- Protects wires and hoses where they enter and leave the hollow steel post of a robot's elbow. One sits in each end.
- Post: bore 18 mm, with a 0.5 mm chamfer at each mouth. The flat end face reaches out to 21 mm diameter at the upper end. That end has an M22 x 1 thread outside, and its nut is put on over the fitted liner.
- Lines: five fine wires and two soft 3 mm hoses, loose, in a bundle about 6 mm across. They turn sideways right at the mouth.
- Motion: the lines twist up to 273° each way and roll and rub on the mouth with every reach of the arm.
- Room beyond the post's end: 10.5 mm above and 14 mm below, shared with the lines.
- It must stay put without screws and shed as little as possible: the air around the wafers is ISO class 3.
- Two per robot, 300 a year.

Lines that twist over a steel edge would soon wear through, so each mouth gets a rounded, slippery lip. Acetal slides well against hoses and wire insulation without grease, which clean air would not welcome.

The inner edge has a radius of 1.5 mm. It is deeper than the 0.8 mm rim, so the curve runs on into the tube and the lines meet no step. The rim is kept that thin because the lines need the height beyond it. At 20.5 mm across, it rests on the post's end face and stops the liner from slipping inward; outside the post's chamfer that leaves a seat 0.75 mm wide. A rim as wide as the end face, 21 mm, would be too wide for the nut: an M22 x 1 nut may measure only 20.92 mm inside its thread, 0.08 mm less, and would shave the acetal. Over 20.5 mm it passes with at least 0.42 mm to spare.

The tube goes 5 mm into the bore. Its outside is 18.08 mm, and the 0.08 mm of press holds it: 0.08 / 18 is a squeeze of 0.4%, which acetal bears easily. A wall of about 0.8 mm leaves 16.4 mm free for the 6 mm bundle.

For 300 a year I turn it from rod in two chuckings; that needs no mould.

CAD program (CadQuery, mm):

```python
"""Elbow 2 liner."""

import cadquery as cq

MOUTH_R = 1.5
ELBOW_2_BORE = 18
LINER_WALL, LINER_L, LINER_RIM, LINER_PRESS = 0.8, 5, 1.25, 0.08  # in both mouths of each hollow shaft; the shaft's nut passes over the rim


def liner(d):
    """A rounded, slippery mouth for a bore of this size, round which the lines roll as they twist; the shaft's end is z = 0."""
    return (
        cq.Workplane("XY", origin=(0, 0, -LINER_L))
        .circle((d + LINER_PRESS) / 2)
        .extrude(LINER_L)
        .faces(">Z")
        .workplane()
        .circle(d / 2 + LINER_RIM)
        .extrude(LINER_WALL)
        .faces(">Z")
        .workplane()
        .hole(d - 2 * LINER_WALL)
        .faces(">Z")
        .edges(cq.selectors.RadiusNthSelector(0))
        .fillet(MOUTH_R)
    )


result = liner(ELBOW_2_BORE)
```
